Between the flat underside of a walking robot's body and the plate that carries a leg, something has to set the leg 4 degrees outward. Four upright M4 bolts on a 30 mm square clamp the joint, and the plate's middle lies 2.9 mm below the body, its outward side higher. The plate is 1.6 mm thick and has two 3 mm holes, 7.5 mm outward of its middle and 15 mm to each side, to fix the direction. Soft stud heads stand 1.2 mm above the plate, within 13.8 mm of the middle outward and inward, tapering to 12.7 mm at their tops, and 7.8 mm sideways, and two tabs stand 1 mm above it, 11.8 mm to each side. The leg presses with up to 3.7 N. Eight a year, fitted by students who may not know which way round it goes.

Loose bevelled washers could each be turned the wrong way, so all four are one piece. Each is 8 mm across with a 4.5 mm hole, flat above and cut at 4 degrees below. At the bolts' centres they are about 1.9 mm high on the outward side and 3.9 mm on the other.

Bars 4 mm wide and 1.2 mm thick join them in a square frame. The bars lie against the body and stay clear of the sloping plate, so only the washers carry the clamping force. The frame's open middle, 26 mm square, leaves room for the tops of the stud heads; the outer edges of heads and tabs pass under the bars.

Two pegs of 2.6 mm reach through the plate's holes. Both sit on the outward side, so the piece fits its plate only one way round.

It is printed solid in PLA, flat face down and pegs up. The slope falls just 0.56 mm across a washer, so the layers are 0.1 mm to form it in fine steps.

CAD program (FreeCAD, mm):

```python
"""Corner tilt washer."""

import math

import FreeCAD as App
import Part
from FreeCAD import Vector

DOWN = Vector(0, 0, -1)
LEAD_IN = 0.4
M4_CLEAR = 4.5
BOLT_PITCH = 30
ADAPTER_T = 1.6
CORNER = (4, 2.9)  # the adapter's angle, and how far its middle lies under the deck
WASHER_D = 8
WASHER_BAR, PEG_X, PEG_D = (4, 1.2), 7.5, 2.6  # bars join a leg's four tilt washers, and two pegs clock them on its adapter


def about(half, middle=0):
    return middle - half, middle + half


def corners(x, y):
    return [(i * x, j * y) for i in (-1, 1) for j in (-1, 1)]


def splay(tilt, heading):
    z = Vector(0, 0, 1)
    return App.Rotation(z, heading) * App.Rotation(Vector(0, 1, 0), -tilt) * App.Rotation(z, -heading)


BOLTS, PEGS = corners(BOLT_PITCH / 2, BOLT_PITCH / 2), [(PEG_X, y) for y in about(BOLT_PITCH / 2)]


def on_adapter(tilt, heading, points):
    """Where upright bolts or pegs pass the top of a splayed adapter."""
    slope = App.Rotation(Vector(0, 0, 1), heading).multVec(Vector(math.tan(math.radians(tilt)), 0, 0))
    return [Vector(x, y, slope.dot(Vector(x, y, 0))) for x, y in points]


def square(side, height):
    """A square block on the middle, with its top at z = 0."""
    return Part.makeBox(side, side, height, Vector(-side / 2, -side / 2, -height))


tilt, gap = CORNER
heading = 0

face = App.Placement(Vector(0, 0, -gap), splay(tilt, heading))
below = square(2 * BOLT_PITCH, 4 * gap).transformed(face.toMatrix())
parts = [Part.makeCylinder(WASHER_D / 2, 2 * gap, Vector(x, y, 0), DOWN).cut(below) for x, y in BOLTS]

for peg in on_adapter(tilt, heading, PEGS):
    length = gap - peg.z + ADAPTER_T
    shank = Part.makeCylinder(PEG_D / 2, length - LEAD_IN, Vector(peg.x, peg.y, 0), DOWN)
    tip = Part.makeCone(PEG_D / 2, PEG_D / 2 - LEAD_IN, LEAD_IN, Vector(peg.x, peg.y, LEAD_IN - length), DOWN)
    parts.append(shank.fuse(tip))

bars = square(BOLT_PITCH + WASHER_BAR[0], WASHER_BAR[1]).cut(square(BOLT_PITCH - WASHER_BAR[0], WASHER_BAR[1]))
washer = bars.multiFuse(parts).removeSplitter()
for x, y in BOLTS:
    washer = washer.cut(Part.makeCylinder(M4_CLEAR / 2, 2 * gap, Vector(x, y, 0), DOWN))

result = washer
Part.show(result)
```
